Design the plate that joins a swivel castor to the chassis post of a 260 kg cleaning robot. Take the swivel axis and the castor's top face as the datum, with y pointing outboard. The castor has a 100 x 85 mm plate with four M8 bolts at 80 x 60 mm, which are put in from below and reach 9 mm above the datum. The post is a 50 mm square steel tube with a 3 mm wall, centred at y = -32 and turned by 54 degrees to the castor's plate; it is welded on top and must not be a sealed space when it is coated. Outboard of y = 20 a skirt's edge hangs 10 mm above the datum. The castor carries up to 150 kg on wet floors, on a wheel that trails the swivel axis by 38 mm. The yearly number is 600.

With the bolts coming from below and a skirt just above, there is no room for nuts. I tap the holes in the plate itself, and 8 mm of S235 gives a full M8 thread while leaving 2 mm under the skirt.

The post stands 32 mm inboard, so its front corner only just reaches the swivel axis. When the wheel trails outboard, 1,470 N act 38 mm beyond that corner, which is 56 N m. Across the 104 mm width that bends the plate to 50 MPa on average. It is more at the post's corner, but S235 yields only at 235.

The turned tube reaches almost 33 mm from its centre at the corners. The plate therefore runs back to y = -72, which leaves about 7 mm beyond the rear corner for the weld, and it tapers there. A 36 mm hole under the tube vents it. The outline is laser-cut and the edges are tumbled before welding.

The part in build123d (millimetres):

```python
"""Castor foot."""

from build123d import *

SIDES = (-1, 1)
Z = Vector(0, 0, 1)
DOWN = (Align.CENTER, Align.CENTER, Align.MAX)


def raised(places, z):
    return [place * Pos(0, 0, z) for place in places]


def grid(dx, dy):
    return [Pos(i * dx / 2, j * dy / 2) for i in SIDES for j in SIDES]


THICK_STEEL = 8
CASTOR_BOLTS = grid(80, 60)
POST_BACK = 32


def outline(*points, plane=Plane.XZ):
    """A closed outline; a corner given as (u, v, radius) is rounded."""
    with BuildSketch(plane) as sketch:
        with BuildLine():
            Polyline(*[p[:2] for p in points], close=True)
        make_face()
        for u, v, *radius in points:
            if radius:
                fillet(sketch.vertices().sort_by_distance((u, v, 0))[0], radius[0])
    return sketch.sketch.face()


def holes(places, d, depth, above=0):
    """Drills the part that is being built, down each place's z."""
    with Locations(*raised(places, above)):
        Cylinder(d / 2, depth + above, align=DOWN, mode=Mode.SUBTRACT)


with BuildPart() as foot:
    extrude(outline((-52, 42, 10), (-52, -42, 10), (-26, -72, 8), (26, -72, 8), (52, -42, 10), (52, 42, 10), plane=Plane.XY), THICK_STEEL, dir=Z)
    holes(raised(CASTOR_BOLTS, THICK_STEEL), 8, THICK_STEEL)
    holes([Pos(0, -POST_BACK, THICK_STEEL)], 36, THICK_STEEL)  # vents the post

result = foot.part
```
